- The back and crown of a humanoid robot's head, closing it behind the face unit.
- Datum: the nodding axis (x), at the head's middle; y points back, z up.
- Inner bracket: rear face at y = 55, with M3 threads at x = ±15, z = 91.
- Face unit: its rear edge, seen from the side, runs from (y −72, z −64) through a bend near (8, 63) to (38, 200). The head is 162 mm wide between z = 52 and 91, and the face unit's rim stands 1.2 mm proud of this part.
- The face unit's bosses take 2.9 mm tapping screws at x = ±71, y = 16, z = 96, driven from behind.
- Neck: a ball of 43.5 mm radius about the datum. Below it the neck runs on as a column, which narrows from 42 mm radius at z = −23 to 38 mm at z = −43. The head nods 30 degrees each way.
- Load: its own weight and light knocks. It is painted and seen from close by.
- 100 a year.

The shape is doubly curved, closes in toward the neck and needs deep screw posts inside. A mould would need slides for that; at 100 a year I sinter it in PA12 and paint it. The wall is 2.5 mm.

All four screws go in from behind, so the head opens with a hex key and a screwdriver, and needs no clips. Two M3 screws hold it to the bracket. They clamp 3 mm at the foot of posts that reach in from the back wall, and their heads disappear down 6.2 mm wells. Two tapping screws draw the face unit against the shell's edge through 11 mm posts, with almost 8 mm of nylon under each head.

The neck opening is 90 mm wide, 1.5 mm clear of the ball on each side. From front to back it is longer, and it widens downward, because the head swings 30 degrees each way over the neck. The lower front is cut away so that the shell slides on from behind, past the neck.

The model, in CadQuery:

```python
"""Head shell."""

import math
import cadquery as cq

TAPPING = 2.9  # ST2.9 screw for plastics
CLEARANCE = {TAPPING: 3.4, 3: 3.4}
COUNTERBORE = {TAPPING: 6.4, 3: 6.2}
WALL = 2.5  # covers
FAR = 400  # reach of a cut that goes right through
NECK_BALL = 43.5
HEAD_ROWS = ((-35, 9, -76, -60), (-29, 25, -81, -25), (-16, 43, -86, 22), (1, 59, -91, 52), (25, 73, -95, 74), (52, 81, -97, 86), (91, 81, -95, 92),
             (123, 74, -86, 86), (145, 62, -72, 72), (158, 45, -54, 54), (163.5, 28, -34, 34), (165.5, 9, -11, 11))  # z, half width, front, back
RIM_EDGE = ((-72, -64), (8, 63), (38, 200))  # y, z
RIM_RADIUS = 70
HEAD_SCREWS = [(x, 91) for x in (-15, 15)]  # x, z
HEAD_SCREW_Y, HEAD_GRIP = 55, 3
RIM_SCREWS = [(x, 96) for x in (-71, 71)]
RIM_SCREW_Y, RIM_GRIP = 16, 7


def rod(places, d, start, end):
    """Round bars along y, from one station to another."""
    return cq.Workplane("XZ", origin=(0, start, 0)).pushPoints(places).circle(d / 2).extrude(start - end)


def section(z, x0, x1, y0, y1, front, back, count=24):
    """A closed curve across z; fullness 2 is an ellipse, 4 nearly square."""
    fine = []
    for k in range(721):
        c, s = math.cos(math.pi / 2 + k * math.pi / 360), math.sin(math.pi / 2 + k * math.pi / 360)
        n = back if s > 0 else front
        reach = (abs(c) ** n + abs(s) ** n) ** (-1 / n)
        fine.append(cq.Vector((x0 + x1 + (x1 - x0) * reach * c) / 2, (y0 + y1 + (y1 - y0) * reach * s) / 2, z))
    run = [0]
    for a, b in zip(fine, fine[1:]):
        run.append(run[-1] + (b - a).Length)
    points = []
    for k in range(count):
        s = run[-1] * k / count
        i = sum(r <= s for r in run) - 1
        points.append(fine[i] + (fine[i + 1] - fine[i]) * ((s - run[i]) / (run[i + 1] - run[i])))
    return cq.Wire.assembleEdges([cq.Edge.makeSpline(points, periodic=True, parameters=list(range(count + 1)))])


def even(rows, count):
    """Rows at even steps, on curves that pass through the given ones and never overshoot them."""
    steps = [math.hypot(b[0] - a[0], max(abs(v - u) for u, v in zip(a[1:5], b[1:5]))) for a, b in zip(rows, rows[1:])]
    rates = [[(v - u) / h for u, v in zip(a, b)] for a, b, h in zip(rows, rows[1:], steps)]
    slopes = [rates[0], *([2 * p * q / (p + q) if p * q > 0 else 0 for p, q in zip(a, b)] for a, b in zip(rates, rates[1:])), rates[-1]]
    out = []
    for i in range(count):
        s, k = i * sum(steps) / (count - 1), 0
        while k < len(steps) - 1 and s > steps[k]:
            s, k = s - steps[k], k + 1
        t, h = s / steps[k], steps[k]
        out.append([(1 + 2 * t) * (1 - t) ** 2 * a + t * (1 - t) ** 2 * h * p + t * t * (3 - 2 * t) * b + t * t * (t - 1) * h * q
                    for a, b, p, q in zip(rows[k], rows[k + 1], slopes[k], slopes[k + 1])])
    return out


def skin(rows, wall=0, ends=(0, 0), count=16):
    """A smooth solid through rows (z, x0, x1, y0, y1, fullness in front, behind). With a wall it lies that far inside, and its ends are moved in by ends."""
    stations = even(rows, count)
    if wall:
        fine, low, high = even(rows, 600), rows[0][0], rows[-1][0]
        for row in stations:
            row[0] = low + ends[0] + (row[0] - low) * (high - ends[1] - low - ends[0]) / (high - low)
            near = [(r, math.sqrt(wall**2 - (r[0] - row[0]) ** 2)) for r in fine if abs(r[0] - row[0]) < wall]
            for i, way in ((1, 1), (2, -1), (3, 1), (4, -1)):
                row[i] = way * max(way * r[i] + reach for r, reach in near)
    return cq.Workplane(obj=cq.Solid.makeLoft([section(*row) for row in stations]))


def head_skin(wall=0):
    rows = tuple((z, -width, width, front, back, 2.3, 2.2) for z, width, front, back in HEAD_ROWS)
    return skin(rows, wall, (wall * 1.6, wall), 26)


def neck_way():
    """Room for the neck while the head nods."""
    radius = NECK_BALL + 1.5
    low, high = (cq.Sketch().rect(2 * radius, 2 * reach).vertices().fillet(radius - 0.1) for reach in (68, 47))
    return cq.Workplane("XY", origin=(0, 0, -40)).placeSketch(low, high.moved(cq.Location(cq.Vector(0, 0, 53)))).loft()


# Posts and bosses round the screws are left standing by taking them out of the cover's room.
room = (
    head_skin(WALL)
    .cut(rod(RIM_SCREWS, 11, RIM_SCREW_Y - 30, RIM_SCREW_Y + 90))
    .cut(rod(HEAD_SCREWS, COUNTERBORE[3] + 3, HEAD_SCREW_Y, HEAD_SCREW_Y + 60))
)

ahead_of_rim = (
    cq.Workplane("YZ")
    .polyline([*RIM_EDGE, (-FAR, RIM_EDGE[-1][1]), (-FAR, RIM_EDGE[0][1])])
    .close()
    .extrude(FAR, both=True)
    .edges(cq.selectors.NearestToPointSelector((0, *RIM_EDGE[1])))
    .fillet(RIM_RADIUS)
)

throat = cq.Workplane("XY").box(2 * (NECK_BALL + 1), FAR, FAR).translate((0, -FAR / 2, -FAR / 2))

head_seat = HEAD_SCREW_Y + HEAD_GRIP
rim_seat = RIM_SCREW_Y + RIM_GRIP

shell = (
    head_skin()
    .cut(room)
    .cut(ahead_of_rim)
    .cut(neck_way())
    .cut(throat)
    # Clearance holes, with counterbores
    .cut(rod(HEAD_SCREWS, CLEARANCE[3], HEAD_SCREW_Y, head_seat))
    .cut(rod(HEAD_SCREWS, COUNTERBORE[3], head_seat, head_seat + 60))
    .cut(rod(RIM_SCREWS, CLEARANCE[TAPPING], RIM_SCREW_Y - 5, rim_seat))
    .cut(rod(RIM_SCREWS, COUNTERBORE[TAPPING], rim_seat, rim_seat + 80))
)

result = shell
```
